Needed: 8,000 a year of the part that sits under each corner screw of a two-board stack and keeps the spacer beneath from falling off before the screw is in.

All heights are from the upper board's top face, on the screw's axis.
- The board is 1.6 mm thick, with a 5.2 mm hole.
- The spacer touches its underside. It has a 4.9 mm counterbore, 3.5 mm deep, with a 0.3 mm lead-in.
- The screw is M3 × 30, with a pan head 5.6 mm wide and 2.4 mm high. The head may not stand proud of this part.
- The thread starts 23.2 mm down and is 6.4 mm deep. The screw needs at least 4 mm of it and may not come out below.
- Clamping force is about 200 N.
- A socket's ear stands 6.1 mm from the axis.
- The part insulates the screw from the board, at 0 to 50 °C.

The screw's fixed length settles the height. The floor under its head must be between 0.4 and 2.8 mm thick for the tip to hold 4 mm of thread without coming through. I make it 2.5 mm, which gives 4.3 mm of engagement. A recess 3 mm deep and 6 mm wide sinks the head, so the body is 5.5 mm high.

Below it a 5 mm spigot runs 4.6 mm down, through the board and 3 mm into the spacer. It is 0.1 mm larger than the counterbore, so it grips, and it has 0.1 mm of play a side in the board. With a 3.4 mm bore its wall is 0.8 mm.

PA6, injection moulded, insulates and gives a little as the spigot is pressed in. Under the head about 15 mm² carries 200 N, or 13 MPa, so the screw must not be tightened further. The body is 10 mm wide and clears the ear by 1.1 mm. Its outside and recess have 1° of draft.

The part in FreeCAD (millimetres):

```python
"""Collar."""

import math

import FreeCAD as App
import Part
from FreeCAD import Vector

BOARD_T = 1.6
SPACER_D, SPACER_BORE, DRAFT = 10, 3.4, 0.5
COLLAR_H, RECESS_D, RECESS_H = 5.5, 6, 3
SPIGOT_D = 5
SPIGOT_IN = 3

slope = math.tan(math.radians(2 * DRAFT))
spigot_h = BOARD_T + SPIGOT_IN

collar = Part.makeCone(SPACER_D / 2, SPACER_D / 2 - COLLAR_H * slope, COLLAR_H)
top_edges = [e for e in collar.Edges if e.CenterOfMass.z > COLLAR_H - 0.01]
collar = collar.makeFillet(0.5, top_edges)

recess = Part.makeCone(
    RECESS_D / 2 - RECESS_H * slope,
    RECESS_D / 2,
    RECESS_H,
    Vector(0, 0, COLLAR_H - RECESS_H),
)
collar = collar.cut(recess)

spigot = Part.makeCylinder(SPIGOT_D / 2, spigot_h, Vector(0, 0, -spigot_h))
collar = collar.fuse(spigot).removeSplitter()

bore = Part.makeCylinder(
    SPACER_BORE / 2, spigot_h + COLLAR_H + 2, Vector(0, 0, -spigot_h - 1)
)
collar = collar.cut(bore)

result = collar
Part.show(result)
```
